Rear end of a servo motor, between brake and encoder. Datum: axis and front joint face (z = 0, rearward positive); x right, y up, seen from behind.

- Stator housing: bore 132 H7 x 8, O-ring 129 x 2; dowel 4 mm at (35.5, 66), 5 proud; M6 bolts at (±65.5, ±37.5), 10 past the joint.
- Sliding bearing 52 x 15 at z = 9 to 24, 350 N; wave spring, 53 across, behind it to z = 26.
- Brake, 118 x 60 bore, back at z = 26; M5 screws at radius 53.5, 90°, 210°, 330°; 41 N m.
- Lead sockets, 18 wide, radius 53 to 60.5, at 60° and 120°, plugged from behind.
- Brake coil's socket and plug, 7 across, radius 42.75, at 60°; socket 0.5 proud of the brake's back, plugged from behind.
- Encoder feet: M3, (±36, 0), z = 31.5.
- Connectors: 35 square at y = 74, x = ±26.5, z = 22; M3 on 29 square.
- Cover: M4 at (±63.5, ±25), (0, 67.5), (0, -62), z = 43.
- Earth point: M4. Width below 160.
- 110 °C. 3,000 yearly.

Two rooms back to back, with bosses and a bearing hub, call for a casting. A gravity die in A356 suits 3,000 a year and gives sound metal under the turned seats.

One wall, 4 mm thick from z = 26 to 30, carries both sides: the brake seats on its front and the encoder's tether is screwed to its rear. The bearing hub is 59.9 mm outside, so it enters the brake's 60 mm bore and centres it. The bearing seat is 52.02 mm, free to slide, and leaves 3.9 mm of hub wall. A 53.2 mm groove behind it keeps the wave spring in place.

The 131.98 mm spigot centres the joint. The dowel only sets the angle, so its hole is 4.2 mm. Ears on both sides back the tie bolts, with 12 mm of thread.

A window at each lead socket opens the wall to the plug; both reach far enough in for the brake coil's plug, which the one at 60° takes. Each window runs on forward as a bay under its connector, where a 15 mm port lets the leads up.

CAD program (build123d, mm):

```python
"""Rear housing."""

from functools import cache
from math import cos, radians, sin, tan
from build123d import *

FLANGE_T = 14
SCREW_OUT, SCREW_SIDE = 65.5, 37.5
STOCK = 1.2
DRAFT = 1
CAST_DRAFT = 1.5
LEAD_IN = 0.5
CLEAR = {3: 3.4, 4: 4.5, 5: 5.5, 6: 6.6}
PITCH = {3: 0.5, 4: 0.7, 5: 0.8, 6: 1, 10: 1.5}
SPIGOT_D, SPIGOT_L, SPIGOT_BORE = 131.98, 7, 124  # 132 h6, in the housing's H7
ORING_D = 129
GROOVE_W = 2.65
GROOVE_FROM = 2.5
HOUSING_L = 164
DOWEL_XY = (35.5, 66)
DOWEL_D = 4
DOWEL_OUT = 5
DOWEL_PLAY = 0.2
REAR_AT = FLANGE_T + HOUSING_L
REAR_L, PLATFORM_Y, WING_X = 43, 74, 71.3
REAR_HALF = [(45.7, 75.2), (46.5, 55.5), (65, 34), (WING_X, 32), (WING_X, -33.5), (68, -39.5), (50.5, -55.5), (34, -62.5), (33, -69.5)]
PAD_W, PAD_H = 40, 1
EAR_L, EAR_Y, FOOT_L, TIE_THREAD_L = 19, 43.3, 7, 12
ROOM_HALF = [(15, 60.5), (16, 70), (37, 70), (37.5, 58), (56.5, 35.5), (56.5, 20), (66, 14), (66, -14), (56.5, -20), (56.5, -42.8), (47.5, -51), (16, -64.5),
             (12, -64.5), (5, -55)]  # encoder room, with a land for each screw and a bay under each port
WALL_FROM, WALL_TO, MOUNT_TOP, WALL_HOLE = 26, 30, 30.5, 42
REAR_HUB_D, REAR_HUB_FROM, WAVE_GROOVE_D, WAVE_GROOVE_W = 59.9, 8, 53.2, 4
WINDOW = [(17, 69), (17, 31), (29, 29), (42, 48), (36.2, 57), (36, 69)]  # under each port, through the wall
BAY_FLOOR = 13
COVER_SCREWS = [(63.5, 25), (0, 67.5), (-63.5, 25), (-63.5, -25), (0, -62), (63.5, -25)]
COVER_THREAD_L = 10
SPOT_D = 12
TETHER_X, TETHER_TOP = 36, 31.5
EARTH_XY = (48, 15)
EARTH_TOP = 38
EARTH_THREAD_L = 8.5
CONNECTOR_X = 26.5
CONNECTOR_AT = 200
BASE_SCREWS = 29
PORT_D = 15
PORT_DEPTH = 7
PORT_THREAD_L = 6
SLIP = 0.02
REAR_BEARING = (25, 52, 15, 33.6)
BRAKE_D = 118
BRAKE_CIRCLE_R = 53.5
MOUNT_WAYS = (90, 210, 330)
UP = (Align.CENTER, Align.CENTER, Align.MIN)
SIGNS = [(1, 1), (-1, 1), (-1, -1), (1, -1)]
TIE_BOLTS = [(i * SCREW_OUT, j * SCREW_SIDE) for i, j in SIGNS]
BASE_HOLES = [(side * CONNECTOR_X + i * BASE_SCREWS / 2, CONNECTOR_AT - REAR_AT + j * BASE_SCREWS / 2) for side in (1, -1) for i, j in SIGNS]


def polar(radius, angle):
    return radius * cos(radians(angle)), radius * sin(radians(angle))


def rounded(corners):
    """A polygon from (x, y) or (x, y, corner radius)."""
    clockwise = sum(a[0] * b[1] - a[1] * b[0] for a, b in zip(corners, corners[1:] + corners[:1])) < 0
    face = Face(Wire.make_polygon([c[:2] for c in corners[::-1 if clockwise else 1]]))
    for radius in sorted({c[2] for c in corners if len(c) > 2}):
        vertices = face.vertices()
        face = face.fillet_2d(radius, [vertices.sort_by_distance((*c[:2], 0))[0] for c in corners if c[2:] == (radius,)])
    return face


def section(points):
    """A half section from (radius, z), to be revolved about z."""
    return Plane.XZ * rounded(points)


def at_height(z, face):
    return Pos(0, 0, z) * face


def ring_section(bore, outside, z0, z1, chamfer_in=0.0, chamfer_out=0.0):
    a, b = bore / 2, outside / 2
    inner = [(a + chamfer_in, z1), (a, z1 - chamfer_in), (a, z0 + chamfer_in), (a + chamfer_in, z0)] if chamfer_in else [(a, z1), (a, z0)]
    outer = [(b - chamfer_out, z0), (b, z0 + chamfer_out), (b, z1 - chamfer_out), (b - chamfer_out, z1)] if chamfer_out else [(b, z0), (b, z1)]
    return section(inner + outer)


def drill_depth(size, thread_l):
    return thread_l + 2 * PITCH[size]


def tapped(size, thread_l):
    """A blind tapped hole from z = 0 down: thread at its major diameter, then the tap drill and its point."""
    core, depth = (size - PITCH[size]) / 2, drill_depth(size, thread_l)
    profile = [(0, 0), (size / 2, 0), (size / 2, -thread_l), (core, -thread_l), (core, -depth), (0, -depth - core * tan(radians(20)))]
    return Solid.revolve(section(profile), 360, Axis.Z)


def spigot_waste(face, way):
    """What the lathe takes round a spigot with its O-ring groove; it stands on z = face and points along way."""
    r, groove = SPIGOT_D / 2, ORING_D / 2
    steps = [(110, 0), (r, 0), (r, GROOVE_FROM), (groove, GROOVE_FROM), (groove, GROOVE_FROM + GROOVE_W), (r, GROOVE_FROM + GROOVE_W),
             (r, SPIGOT_L - LEAD_IN), (r - LEAD_IN, SPIGOT_L), (SPIGOT_BORE / 2 - 1, SPIGOT_L), (SPIGOT_BORE / 2 - 1, SPIGOT_L + 2), (110, SPIGOT_L + 2)]
    return section([(radius, face + way * z) for radius, z in steps])


def rear_sketch(inset=0.0, radius=2.0, raised=0.0):
    """The rear housing's outline, drawn in by inset; raised is stock on the platform."""
    half = [(REAR_HALF[0][0], REAR_HALF[0][1] + raised), *REAR_HALF[1:]]
    face = rounded(half + [(-x, y) for x, y in reversed(half)])
    if inset:
        face = Face(face.outer_wire().offset_2d(-inset, kind=Kind.INTERSECTION))
    return rounded([(v.X, v.Y, radius) for v in (e.position_at(0) for e in face.outer_wire().order_edges())])


def room_sketch():
    return rounded([(x, y, 2.8) for x, y in ROOM_HALF] + [(-x, y, 2.8) for x, y in reversed(ROOM_HALF)])


def brake_room_section(inner):
    """The cored room round the bearing hub; inner closes it toward the axis."""
    return section([(SPIGOT_BORE / 2 + 0.5, -SPIGOT_L - STOCK), (SPIGOT_BORE / 2 - 0.4, WALL_FROM - STOCK, 1.5), *inner, (0, -SPIGOT_L - STOCK)])


@cache
def rear_housing_casting():
    spigot, hub, seat = SPIGOT_D / 2 + STOCK, REAR_HUB_D / 2 + STOCK, REAR_BEARING[1] / 2 - STOCK
    back, floor, end, hub_end = REAR_L + STOCK, WALL_FROM - STOCK, -SPIGOT_L - STOCK, REAR_HUB_FROM - STOCK
    with BuildPart() as housing:
        extrude(at_height(-STOCK, rear_sketch(raised=STOCK)), back + STOCK, taper=CAST_DRAFT)
        # Raised side pads, and an ear for each tie bolt
        for side in (1, -1):
            pad = [(WING_X - 3, PAD_W / 2 + 4), (WING_X + PAD_H, PAD_W / 2), (WING_X + PAD_H, -PAD_W / 2), (WING_X - 3, -PAD_W / 2 - 4)]
            extrude(at_height(-STOCK, rounded([(side * x, y) for x, y in pad])), back + STOCK, taper=CAST_DRAFT)
        with BuildSketch(Plane.XY.offset(-STOCK)):
            RectangleRounded(2 * WING_X, 2 * EAR_Y, 5)
        extrude(amount=EAR_L + STOCK, taper=CAST_DRAFT)
        with BuildSketch(Plane.XY.offset(-STOCK)):  # the foot backs two ribs along the stator housing's underside
            RectangleRounded(2 * EAR_Y, WING_X, 2.5, align=(Align.CENTER, Align.MAX))
        extrude(amount=FOOT_L + STOCK, taper=CAST_DRAFT)
        # Spigot, brake room and bearing hub
        revolve(section([(0, 0), (spigot + 2, 0), (spigot + 2, -STOCK), (spigot + 0.3, -STOCK, 1.5), (spigot, end), (0, end)]), Axis.Z)
        revolve(brake_room_section([(hub + 0.7, floor, 1.5), (hub, hub_end), (seat, hub_end), (seat - 0.7, floor, 1.5), (WALL_HOLE / 2 + 0.4, floor),
                                    (WALL_HOLE / 2, WALL_TO), (0, WALL_TO)]), Axis.Z, mode=Mode.SUBTRACT)
        # Encoder room with its bosses
        with BuildPart(mode=Mode.SUBTRACT) as room:
            extrude(at_height(back, room_sketch()), WALL_TO - back, taper=2 * DRAFT)
            fillet(room.edges().group_by(Axis.Z)[0], 1.2)
        with Locations((0, 0, WALL_TO)):
            with Locations((TETHER_X, 0), (-TETHER_X, 0)):
                Cone(4.8, 4.3, TETHER_TOP + STOCK - WALL_TO, align=UP)
            with Locations(brake_places(MOUNT_WAYS)):
                Cone(5.5, 5.3, MOUNT_TOP + STOCK - WALL_TO, align=UP)
            with Locations(EARTH_XY):
                Cone(5.5, 5, EARTH_TOP + STOCK - WALL_TO, align=UP)
        for side in (1, -1):  # a window for each lead socket; outside the brake room it goes on forward, as a bay under the port
            extrude(at_height(WALL_TO + 1, rounded([(side * x, y, 2.8) for x, y in WINDOW])), BAY_FLOOR - WALL_TO - 1, taper=CAST_DRAFT, mode=Mode.SUBTRACT)
    return housing.part


def brake_places(ways, z=0.0):
    return [(*polar(BRAKE_CIRCLE_R, way), z) for way in ways]


seat, hub, brake = REAR_BEARING[1] / 2 + SLIP / 2, REAR_HUB_D / 2, BRAKE_D / 2 + 0.5
platform = Plane((0, PLATFORM_Y, 0), x_dir=(-1, 0, 0), z_dir=(0, 1, 0))
with BuildPart() as housing:
    add(rear_housing_casting())
    revolve(spigot_waste(0, -1), Axis.Z, mode=Mode.SUBTRACT)
    # Hub end, sliding bearing seat and the groove that keeps the wave spring; brake pilot and seat
    revolve(section([(0, 0), (hub + 2, 0), (hub + 2, REAR_HUB_FROM), (seat + LEAD_IN, REAR_HUB_FROM), (seat, REAR_HUB_FROM + LEAD_IN), (seat, WALL_FROM), (0, WALL_FROM)]),
            Axis.Z, mode=Mode.SUBTRACT)
    revolve(ring_section(WALL_HOLE, WAVE_GROOVE_D, WALL_FROM - WAVE_GROOVE_W, WALL_FROM), Axis.Z, mode=Mode.SUBTRACT)
    revolve(section([(hub - LEAD_IN, REAR_HUB_FROM), (brake, REAR_HUB_FROM), (brake, WALL_FROM), (hub, WALL_FROM), (hub, REAR_HUB_FROM + LEAD_IN)]),
            Axis.Z, mode=Mode.SUBTRACT)
    with Locations(DOWEL_XY):
        Hole((DOWEL_D + DOWEL_PLAY) / 2, DOWEL_OUT + 1)
    with Locations(TIE_BOLTS):
        add(tapped(6, TIE_THREAD_L), rotation=(180, 0, 0), mode=Mode.SUBTRACT)
    with Locations(brake_places(MOUNT_WAYS, MOUNT_TOP)):
        Cylinder(SPOT_D / 2, STOCK, align=UP, mode=Mode.SUBTRACT)
        Hole(CLEAR[5] / 2, MOUNT_TOP - WALL_FROM)
    # Cover face, tether bosses and earth point
    split(bisect_by=Plane.XY.offset(REAR_L), keep=Keep.BOTTOM)
    with Locations([(x, y, REAR_L) for x, y in COVER_SCREWS]):
        add(tapped(4, COVER_THREAD_L), mode=Mode.SUBTRACT)
    with Locations((TETHER_X, 0, TETHER_TOP), (-TETHER_X, 0, TETHER_TOP)):
        Cylinder(SPOT_D / 2, STOCK, align=UP, mode=Mode.SUBTRACT)
        Hole(3 / 2, TETHER_TOP - WALL_FROM)  # M3, through the wall
    with Locations((*EARTH_XY, EARTH_TOP)):
        Cylinder(SPOT_D / 2, STOCK, align=UP, mode=Mode.SUBTRACT)
        add(tapped(4, EARTH_THREAD_L), mode=Mode.SUBTRACT)
    # Connector platform
    split(bisect_by=platform, keep=Keep.BOTTOM)
    with Locations(platform):
        with Locations([(side * CONNECTOR_X, CONNECTOR_AT - REAR_AT) for side in (1, -1)]):
            Hole(PORT_D / 2, PORT_DEPTH)
        with Locations(BASE_HOLES):
            add(tapped(3, PORT_THREAD_L), mode=Mode.SUBTRACT)

result = housing.part
```
